Four of these posts hold the waist plate of a serving robot 172 mm above its electronics deck, at the corners of a 170 mm square, and so carry the whole upper half. From below, an M8 stud stands 15 mm out of the 2 mm deck; from above, an M8 screw comes through the 8 mm plate and reaches 12 mm below it. When somebody leans on the top of the robot until a wheel lifts, a post sees about 250 N of compression or 80 N of tension, with 15 N sideways. Circuit boards come within 15 mm of its axis, it has to be tightened on its stud from the side with an ordinary spanner, and 4,000 are needed a year.

The forces are small: 250 N on a section of over 200 mm² is about 1 MPa. The thread and the spanner set the size.

A hexagon bar 17 mm across flats leaves more than 4 mm of wall round an M8 thread. It takes a common spanner along its whole length, and its corners reach 9.8 mm from the axis, clear of the boards.

Both ends are tapped 18 mm deep, so the stud with its 15 mm and the screw with its 12 mm both stop short of the bottom, and the post can't be put in upside down. The drill runs 5 mm further to give the tap room.

I choose 6061-T6, which is light and cuts quickly. The bar is sawn, faced to 172 mm and tapped on a lathe, because four equal lengths keep the plate level. Anodising protects it.

The part in CadQuery (millimetres):

```python
"""Upper post."""

import math

import cadquery as cq

WALL = 3
SLOT_TOP = 233
BELL_TOP = 421
POST_AF = 17
POST_TAP = 18
BOARD_DECK_Z = SLOT_TOP + WALL
SHEET_T = 2
BOARD_DECK_TOP = BOARD_DECK_Z + SHEET_T
WAIST_TOP = BELL_TOP - WALL
WAIST_T = 8
WAIST_Z = WAIST_TOP - WAIST_T


def turned(profile):
    """A round piece from its half section (radius, z)."""
    return cq.Workplane("XZ").polyline(profile).close().revolve(360, (0, 0), (0, 1))


def blind_thread(size, core, depth):
    """A tapped hole from z = 0 downward, with its lead-in and the drill's point."""
    drill = depth + 5
    return turned([(0, 0), (size / 2 + 0.3, 0), (size / 2, -0.3), (size / 2, -depth), (core / 2, -depth), (core / 2, -drill), (0, -drill - 0.3 * core)])


UPPER_POST_L = WAIST_Z - BOARD_DECK_TOP


def hexagon_post(length):
    thread = blind_thread(8, 6.8, POST_TAP)
    return (
        cq.Workplane("XY")
        .polygon(6, POST_AF / math.cos(math.pi / 6))
        .extrude(length)
        .cut(thread.translate((0, 0, length)))
        .cut(thread.rotate((0, 0, 0), (1, 0, 0), 180))
    )


def make_upper_post():
    return hexagon_post(UPPER_POST_L)


result = make_upper_post()
```
